Under a drone hangs a 1.4 kg searchlight on four soft silicone mounts, and one carrier joins its pan motor to them. From the pan axis, x forward, the mounts' M4 screws are at (27, ±63.5), where three quarters of the weight hangs, and at (−48, ±69); the motor stands on top with three M3 screws on a 40 mm circle, the first at y = +20, and its 17 mm shaft passes down through. Two fixed safety posts of 8 mm diameter, with 16 mm washers below, run through at (−24, ±69) and must not touch in normal flight; an M3 screw at (33, 0) is the end stop for the arm that turns underneath, and takes the motor's 0.55 N m. Flight reaches 2 g, in rain; 120 a year.

All the interfaces lie in one plane, so a flat plate does the job. It is laser-cut from 1.9 mm aluminium 5052 and anodised.

The outline is a 64 mm disc under the motor with tapering arms to six points, each ending in a 20 mm round. Metal between them would carry nothing. At 2 g a front mount takes ¾ × 28 N / 2 = 10.5 N. Where its arm leaves the disc, 37 mm away, it is about 46 mm wide, and the stress is about 14 MPa.

The shaft has a 21 mm hole, 2 mm clear all round. The safety posts have 11 mm holes, which leave 1.5 mm for the light to sway. They are smaller than the washers, so a torn mount can't drop the light.

The stop screw sits on a small ear. The motor presses on it with 0.55 N m / 33 mm = 17 N, which the plate takes edgewise.

The model, in CadQuery:

```python
"""Gimbal plate. The pan axis stands at x = -90, y = 0, x points forward, and the plate's underside lies on z = 0."""

import math
import cadquery as cq

DECK = 1.9
DRIVE_BEARING = (17, 26, 5)
PAN_X = -90
PAN_STOP_R = 33
LIGHT_DAMPERS = [(x, s * y) for x, y in ((-63, 63.5), (-138, 69)) for s in (-1, 1)]  # the front pair bears three quarters of the weight, and is three times as stiff
LIGHT_CATCHES = [(-114, -69), (-114, 69)]
CATCH_HOLE = 11
CLEARANCE = {2.2: 2.5, 2.5: 2.9, 2.9: 3.3, 3: 3.4, 4: 4.5, 6: 6.4, 12: 12.3}


def sin(degrees):
    return math.sin(math.radians(degrees))


def cos(degrees):
    return math.cos(math.radians(degrees))


def polar(radius, angle, centre=(0, 0)):
    return centre[0] + radius * cos(angle), centre[1] + radius * sin(angle)


def circle_of(diameter, count, first=0):
    return [polar(diameter / 2, first + 360 * k / count) for k in range(count)]


DRIVE_HOLES = circle_of(40, 3, 90)
PAN_STOP = (PAN_X + PAN_STOP_R, 0)


def link(a, ra, b, rb):
    """An arm from the centre of circle a round circle b, between their common tangents."""
    heading = math.degrees(math.atan2(b[1] - a[1], b[0] - a[0]))
    spread = math.degrees(math.acos((ra - rb) / math.dist(a, b)))
    return (
        cq.Workplane("XY")
        .moveTo(*a)
        .lineTo(*polar(ra, heading - spread, a))
        .lineTo(*polar(rb, heading - spread, b))
        .threePointArc(polar(rb, heading, b), polar(rb, heading + spread, b))
        .lineTo(*polar(ra, heading + spread, a))
        .close()
        .extrude(DECK)
    )


BEARING_BORE, BEARING_D, BEARING_W = DRIVE_BEARING

# the arms overlap all the way round the pan axis, and so fill the hub
plate = link((PAN_X, 0), 32, PAN_STOP, 6)
for point in LIGHT_DAMPERS + LIGHT_CATCHES:
    plate = plate.union(link((PAN_X, 0), 32, point, 10))

plate = (
    plate.faces(">Z").workplane(origin=(0, 0, 0))
    .pushPoints(LIGHT_CATCHES).hole(CATCH_HOLE)
    .pushPoints(LIGHT_DAMPERS).hole(CLEARANCE[4])
    .pushPoints([PAN_STOP]).hole(CLEARANCE[3])
)

# the holes that the drive unit's housing is screwed to
plate = (
    plate.faces(">Z").workplane(origin=(PAN_X, 0, 0))
    .pushPoints([(0, 0)]).hole(BEARING_BORE + 4)
    .pushPoints(DRIVE_HOLES).hole(CLEARANCE[3])
)

result = plate
```
